This head closes the top of a patient frame's left column and carries one side of the table. Heights are from the column tube's upper end.

- The tube is 30 mm outside, S355. A clamp on it comes up to 52 mm below the end.
- A gas spring's 8 mm stem stands 8 mm above the end and pushes up with 230 N.
- The table's hinge axis lies fore and aft, 40 mm up. Its bronze bush is 25 mm outside and 44 mm long.
- The table's underside is 25 mm above that axis and tilts ±12° about it.
- A sensor case with a 40 mm round saddle sits on the inner side, from 37 mm below to 29 mm above the end, on M4 screws 2 and 12 mm up.

The table and a loaded lift bend the joint fore and aft with up to 200 N m. We need 100 a year.

Everything but the hinge and the sensor's screws lies on one axis, so the head is turned from 40 mm S355 bar, which also fits the sensor's saddle and welds to the tube. It is 98 mm high. A 30.2 mm socket takes 40 mm of the tube and stays 12 mm clear of the clamp below. Above it, a plain 8.5 mm hole, 10 mm deep, seats the gas spring's stem without a thread.

The 25 mm cross bore is reamed in a jig for the pressed bush. It leaves only two cheeks beside it, the weakest section. Even if they took all 200 N m, they would see about 185 MPa, half of yield.

The top ends 18 mm above the hinge axis. Tilted 12°, its highest edge reaches about 21 mm, so the table clears it by nearly 4. Two M4 threads, 9 mm deep, hold the sensor case. The lower one touches the socket's floor and has no wall under its inner 4.1 mm, so both are drilled and tapped after the tube is welded in, hard against that floor, and the tube's end backs the lower one. Its outer 4.9 mm lie in solid steel and hold the screw.

The model, in CadQuery:

```python
"""Left column head. The origin is its lower end, 40 below the tube's upper end; +y is the inner side.
UPPER_TOP, HEAD_Z, HEAD_TOP, HINGE_Z and SENSOR_SCREW_Z are heights above the floor."""

import cadquery as cq

LEAD = 0.5  # lead-in chamfer
PITCH = {3: 0.5, 4: 0.7, 5: 0.8, 6: 1, 8: 1.25, 10: 1.5, 12: 1.75}
UPPER_D = 30
GAS_SEAT_D = 8.5
GAS_SEAT = 10
UPPER_TOP = 1000
HEAD_D, HEAD_Z, HEAD_TOP, HINGE_Z = 40, 960, 1058, 1040
HEAD_SOCKET = UPPER_TOP - HEAD_Z
HINGE_BUSH_D = 25
SENSOR_SCREW_Z = (1002, 1012)


def drill(body, plane, at, d, depth):
    return body.cut(cq.Workplane(plane, origin=at).circle(d / 2).extrude(depth))


def tap(body, plane, at, d, depth):
    """A blind thread, drilled two pitches deeper."""
    pitch = PITCH[d]
    body = drill(body, plane, at, d, depth)
    return drill(body, plane, at, round(d - pitch + 0.01, 1), depth + 2 * pitch)


sensor = True

top = HEAD_TOP - HEAD_Z
socket_r = (UPPER_D + 0.2) / 2
head_r = HEAD_D / 2

part = (
    cq.Workplane("XZ")
    .polyline([
        (socket_r + LEAD, 0),
        (head_r - 1, 0),
        (head_r, 1),
        (head_r, top - 3),
        (head_r - 3, top),
        (0, top),
        (0, HEAD_SOCKET),
        (socket_r, HEAD_SOCKET),
        (socket_r, LEAD),
    ])
    .close()
    .revolve(360, (0, 0, 0), (0, 1, 0))
)
part = drill(part, "XY", (0, 0, HEAD_SOCKET), GAS_SEAT_D, GAS_SEAT)
part = drill(part, "YZ", (-HEAD_D / 2, 0, HINGE_Z - HEAD_Z), HINGE_BUSH_D, HEAD_D)
for z in SENSOR_SCREW_Z if sensor else ():
    part = tap(part, "XZ", (0, HEAD_D / 2, z - HEAD_Z), 4, 9)  # once the tube is welded in, hard against the socket's floor: its end backs the lower thread

result = part
```
